One of two upright side plates that carry a scissor lift on its chassis. Coordinates are y (rearward) / z in mm.

- The fixed arms turn on a 24.95 mm axle at −485/610.
- The sliding arm's hardened 36 mm roller runs at z = 610 from y = 30 to 535, pressing up or down with up to 6.4 kN.
- Four M12 bolts hold the plate to the tub's side at y = −228, −128, 310 and 410, z = 518.
- A service chock turns on an M10 screw at 215/574 and rests on M6 screws at 168/572 and 290/559. All three enter from the inside, with no room for nuts.
- Cross walls join at y = −540 and 572, a 70 × 50 mm beam at 510/525.

The arms' bushes stand 14.4 mm apart; stay 3 mm off both. The lowered deck comes down to z = 690. Mud and rain reach the roller's path. Make 80 a year.

The roller's contact decides the material. At 6.4 kN on the 8 mm edge that fits between the arms the pressure is 0.418 × √(6,400 × 206,000 / (8 × 18)) = 1,265 MPa, about twice what S355 bears without yielding. Wear plate of 450 HB takes it.

The slot is laser-cut, 36.4 mm high and 574 mm long, with 8 mm corners. It is longer than the travel, so the roller never meets its ends. Above it stands a strip 26.8 mm deep. With its thin rear end taken as a hinge, it bends at 0.192 × 6,400 × 574 / 958 = 736 MPa, which also rules out S355.

The lower edge drops to z = 486 around the M12 bolts and the beam. The chock's three screws go into tapped holes. Two T-slots and three small holes complete the outline. The plate is preheated for welding, and the axle's bore is reamed in line with its fellow's afterwards.

CAD program (build123d, mm):

```python
"""Base plate."""

import math
from functools import cache
from build123d import *

SIDES = (-1, 1)
CLEAR = {3: 3.2, 5: 5.5, 6: 6.6, 8: 9, 10: 11, 12: 13.5, 16: 17.5}  # clearance holes
TUB_TOP = 550
ARM_L = 1030
PIVOT_Y = -485
PIVOT_Z = 610
LIFT_LOW, LIFT_HIGH = 8, 60  # the arms' slope
CHEEK_T = 8
PIN_D = 25
SLOT_H = 36.4
SLOT_Y = tuple(PIVOT_Y + ARM_L * math.cos(math.radians(a)) + more for a, more in ((LIFT_HIGH, -25), (LIFT_LOW, 8)))  # cylinders and buffers end the stroke, before the rollers do
SLOT_R, DOT_D, DOT_YS = 8, 7, (260, 305, 350)  # the roller slot's corners, and small holes under it
CHOCK_Y = 215
CHOCK_Z = 574
CHOCK_STOP = 88
CHOCK_W = 20
PEG_D = 10
PEG_AT = (45, 75)
CHOCK_SWING = math.degrees(math.atan2(PIVOT_Z - CHOCK_Z, CHOCK_STOP - CHOCK_Y))
BASE_Y, BASE_TOP, BASE_LOW, BASE_EAR = (-540, 572), 655, 526, 486
BASE_BOLT_Z, BASE_BOLT_YS, BASE_BOLT_GAP = 518, (-178, 360), 100


def polar(r, degrees, about=(0, 0)):
    return about[0] + r * math.cos(math.radians(degrees)), about[1] + r * math.sin(math.radians(degrees))


def outline(corners, r=0):
    """A face through corners (u, v) or (u, v, radius); r rounds those that name no radius."""
    points, spans = [Vector(c[0], c[1]) for c in corners], []
    for k, p in enumerate(points):
        radius = corners[k][2] if len(corners[k]) > 2 else r
        a, b = (points[k - 1] - p).normalized(), (points[(k + 1) % len(points)] - p).normalized()
        half = math.acos(a.dot(b)) / 2
        reach = radius / math.tan(half)
        spans.append((p + a * reach, p + (a + b).normalized() * (radius / math.sin(half) - radius), p + b * reach) if radius else (p, None, p))
    edges = []
    for (start, middle, end), (following, _, _) in zip(spans, spans[1:] + spans[:1]):
        if middle is not None:
            edges.append(Edge.make_three_point_arc(start, middle, end))
        if (following - end).length > 1e-6:
            edges.append(Edge.make_line(end, following))
    face = Face(Wire(edges))
    return face if face.normal_at().Z > 0 else -face


def pierce(d, *points):
    """Round holes in the sketch in hand."""
    with Locations(*points):
        Circle(d / 2, mode=Mode.SUBTRACT)


BASE_BOLTS = [(y + s * BASE_BOLT_GAP / 2, BASE_BOLT_Z) for y in BASE_BOLT_YS for s in SIDES]


def slot(z):
    with Locations((sum(SLOT_Y) / 2, z)):
        RectangleRounded(SLOT_Y[1] - SLOT_Y[0] + SLOT_H, SLOT_H, SLOT_R, mode=Mode.SUBTRACT)


PEG_OFF = (CHOCK_W + PEG_D) / 2
PEGS = [polar(PEG_OFF, CHOCK_SWING + 90, polar(PEG_AT[0], CHOCK_SWING, (CHOCK_Y, CHOCK_Z))), (CHOCK_Y + PEG_AT[1], CHOCK_Z - PEG_OFF)]


@cache
def make_base_plate():
    (front, rear), (first, second) = BASE_Y, BASE_BOLT_YS
    ears = [(first - 135, BASE_LOW, 30), (first - 80, BASE_EAR, 20), (first + 70, BASE_EAR), (first + 90, BASE_LOW), (second - 140, BASE_LOW, 30), (second - 85, BASE_EAR, 20)]
    with BuildPart() as plate:
        with BuildSketch(Plane.YZ):
            add(outline([(front, BASE_LOW, 20), *ears, (rear - 25, BASE_EAR + 8), (rear, BASE_LOW + 20), (rear, BASE_TOP), (front, BASE_TOP)], 10))
            slot(PIVOT_Z)
            pierce(PIN_D, (PIVOT_Y, PIVOT_Z))
            pierce(CLEAR[12], *BASE_BOLTS)
            pierce(10, (CHOCK_Y, CHOCK_Z))
            pierce(6, *PEGS)
            pierce(DOT_D, *[(y, CHOCK_Z) for y in DOT_YS])
            for y in BASE_BOLT_YS:  # T-slots
                add(outline([(y - 7, BASE_EAR + 14), (y + 7, BASE_EAR + 14), (y + 7, TUB_TOP - 5), (y + 25, TUB_TOP - 5), (y + 25, TUB_TOP + 5), (y - 25, TUB_TOP + 5), (y - 25, TUB_TOP - 5), (y - 7, TUB_TOP - 5)], 4), mode=Mode.SUBTRACT)
        extrude(amount=CHEEK_T / 2, both=True)
    return plate.part


result = make_base_plate()
```
